The lowest 98 mm of the front end of a robot's locker cabinet needs a skin that can come off without unwelding the legs. Datum: the middle of the front face's lower edge. The shell above starts 98.8 mm up; it is 506 mm wide at its open rear edge, 64 mm behind the front, and its upright edges have R22. Two 28 mm steel tubes run out forward, 35 mm up, 98 and 201 mm to the side away from the doors. The cart's steel frame begins 30 mm behind the front face and is 470 mm wide. In both sides the door and panel openings begin 16 mm behind the front and 14 mm up, with R33 lower corners. Glued bosses will join cap and shell from inside. Trolleys bump it and cleaners wipe it. One per robot, 200 a year.

The cap has to continue the shell above without a step, so it keeps the same section: 3 mm wall, R22 upright edges and 1.5° of draft toward the front. The seam is 0.8 mm. A floor turns in under the front with an R26 edge, which hides the frame's end from below and stiffens the skin against bumps.

It is thermoformed in ABS: the shape releases from a hollow tool, and 200 a year does not carry an injection mould half a metre wide.

The tubes decide how it comes off. I rout two slots, 34 mm wide, that are open at the bottom and end in a half-round over each tube. The cap then lowers over the welded legs with 3 mm of clearance, but not straight into place: its floor ends 64 mm behind the front, so 34 mm of it lies under the frame. It comes down 66 mm ahead of its place and slides back, and comes off the other way round. The robot has to be out from under the cart for this, as its neck stands only about 25 mm ahead of the front face. The side openings are routed to their line, R33 corners included. One 6 mm hole is drilled near the top edge.

The part in CadQuery (millimetres):

```python
"""Front cap. The brief's datum lies at (0, -340, 421); the front looks toward -y, the doors toward +x, and z is up."""

import math
import cadquery as cq

DRAFT = 1.5
LEAN = math.tan(math.radians(DRAFT))
SHELL = 3  # wall of the large formed covers
CABINET_W, CABINET_L, CABINET_LOW, CABINET_TOP = 506, 680, 421, 1277
CABINET_R, CABINET_LOW_R, CABINET_EDGE = 70, 26, 22
ROOF_Y, CAP_TOP, SEAM = 275, 519, 0.8
OPENING_Y, OPENING_LOW, OPENING_TOP, OPENING_LOW_R = 324, 435, 1258, 33
CAP_HOLE = (-199, 511, 6)
TUBE_D = 28
TUBE_Z = 456
LEG_X = 201
STAY_X = -98


def hood(wall=0):
    """The cabinet's front end, on past the roof seam. Its sides and bottom have draft toward the front."""
    front, back, low, top = wall - CABINET_L / 2, -ROOF_Y + 20, CABINET_LOW + wall, CABINET_TOP - wall
    half = lambda y: CABINET_W / 2 - wall + (y + ROOF_Y) * LEAN
    plan = (
        cq.Workplane("XY")
        .polyline([(-half(front - 1), front - 1), (half(front - 1), front - 1), (half(back), back), (-half(back), back)])
        .close()
        .extrude(2 * CABINET_TOP)
    )
    return (
        cq.Workplane("YZ")
        .polyline([
            (front, low + (-ROOF_Y - front) * LEAN / 2),
            (back + 40, low - (back + 40 + ROOF_Y) * LEAN),
            (back + 40, top),
            (front, top),
        ])
        .close()
        .extrude(CABINET_W, both=True)
        .edges("<Y").edges("<Z").fillet(CABINET_LOW_R - wall)
        .edges("<Y").edges(">Z").fillet(CABINET_R - wall)
        .intersect(plan)
        .faces("<X or >X")
        .edges()
        .filter(lambda e: e.Center().y < back - 0.1)
        .fillet(CABINET_EDGE - wall)
    )


def side_opening():
    """The opening in each side of the cabinet, right through."""
    return (
        cq.Workplane("YZ")
        .center(0, (OPENING_LOW + OPENING_TOP) / 2)
        .rect(2 * OPENING_Y, OPENING_TOP - OPENING_LOW)
        .extrude(CABINET_W, both=True)
        .edges("|X and <Z")
        .fillet(OPENING_LOW_R)
    )


def cabinet_end(z0, z1, notches):
    room = cq.Workplane("XY", origin=(-CABINET_W, -CABINET_L, z0)).box(
        2 * CABINET_W, CABINET_L - ROOF_Y - SEAM, z1 - z0, centered=False
    )
    slots = (
        cq.Workplane("XZ")
        .pushPoints([(x, TUBE_Z - 40) for x in notches])
        .slot2D(80 + TUBE_D + 6, TUBE_D + 6, 90)
        .extrude(CABINET_L)
    )
    return hood().cut(hood(SHELL)).intersect(room).cut(side_opening()).cut(slots)


hole = cq.Workplane("XZ").center(CAP_HOLE[0], CAP_HOLE[1]).circle(CAP_HOLE[2] / 2).extrude(CABINET_L)

result = cabinet_end(0, CAP_TOP, (-LEG_X, STAY_X)).cut(hole)
```
